- Job: drives the planting gear of a walk-behind transplanter. With its partner it sets the distance between plants, and the user swaps the pair by hand.
- Partner: 25 teeth, module 2, 20° pressure angle, 8 mm wide, on a shaft 100 mm away. This gear must turn once for three turns of the partner.
- Shaft: 17 mm, with a 4 mm cross hole 12 mm from the gear's inner face.
- Room: 16.5 mm along the shaft and 86 mm radius, under a plastic cover outside the gearbox.
- Load: up to 80 N·m, where a 3.5 mm shear pin in another 17 mm shaft lets go. Speed about 58 rpm.
- Dust can get in.
- 300 a year.

A ratio of three against 25 teeth needs 75 teeth, and module 2 then gives exactly the 100 mm centres.

At 80 N·m the tooth force is 80 / 0.075 = 1,070 N. On an 8 mm face that is roughly 150 MPa at the tooth root. Strength is no problem, but dust is, so the gear is hobbed from 16MnCr5 and case-hardened. The bore is ground to 17.02 mm after hardening, which lets the gear slip on and off the shaft.

A hub of 28 mm diameter and 8 mm length carries the cross pin. The whole gear is 16 mm long and fits under the cover.

The pin is 4 mm, thicker than the 3.5 mm shear pin on an equal shaft diameter, so the shear pin goes first. A pin also needs no puller when the spacing is changed.

The model, in CadQuery:

```python
"""Large spacing gear."""

import math
import cadquery as cq


def polar(r, angle):
    return r * math.cos(math.radians(angle)), r * math.sin(math.radians(angle))


BACKLASH = 0.2  # off each gear's tooth
MODULE = 2
SPACING_GEARS = 25, 75  # plants 424 apart; the pairs 32:68, 28:72, 22:78 and 19:81 give 300, 363, 501 and 602


def toothed(module, teeth):
    """An involute gear of 20 degrees, one tooth on +X."""
    pitch = module * teeth / 2
    base, tip, root = pitch * math.cos(math.radians(20)), pitch + module, pitch - 1.25 * module
    involute = lambda r: math.sqrt(max(r * r / base / base - 1, 0)) - math.acos(min(base / r, 1))
    half = lambda r: math.degrees((math.pi * module - 2 * BACKLASH) / 4 / pitch + involute(pitch) - involute(r))
    corner = (math.pi / 4 - 1.25 * math.tan(math.radians(20))) * module + BACKLASH / 2  # of the hob's tooth, which leaves the root's curve
    under = lambda r: 180 / teeth - math.degrees(math.acos(root / r) - (math.sqrt(r * r - root * root) - corner) / pitch)
    foot = math.hypot(base, max(pitch * math.sin(math.radians(20)) - 1.25 * module / math.sin(math.radians(20)), 0))
    mid, heel, neck = (foot + tip) / 2, under(root), root + (foot - root) / 3
    outline = cq.Workplane("XY").moveTo(*polar(root, -heel))
    for k in range(teeth):
        a = 360 * k / teeth
        outline = (
            outline
            .threePointArc(polar(neck, a - under(neck)), polar(foot, a - half(foot)))
            .threePointArc(polar(mid, a - half(mid)), polar(tip, a - half(tip)))
            .threePointArc(polar(tip, a), polar(tip, a + half(tip)))
            .threePointArc(polar(mid, a + half(mid)), polar(foot, a + half(foot)))
            .threePointArc(polar(neck, a + under(neck)), polar(root, a + heel))
            .threePointArc(polar(root, a + 180 / teeth), polar(root, a + 360 / teeth - heel))
        )
    return outline.close()


module = MODULE
teeth = SPACING_GEARS[1]
face = 8
hub = 28
hub_length = 8
bore = 17.02
pin = 4

gear = (
    toothed(module, teeth)
    .extrude(face)
    .union(cq.Workplane("XY").circle(hub / 2).extrude(face + hub_length))
    .cut(cq.Workplane("XY").circle(bore / 2).extrude(face + hub_length))
)
if pin:
    # A hole across the Z axis
    gear = gear.cut(
        cq.Workplane("YZ", origin=(0, 0, face + hub_length / 2)).circle(pin / 2).extrude(hub, both=True)
    )

result = gear
```
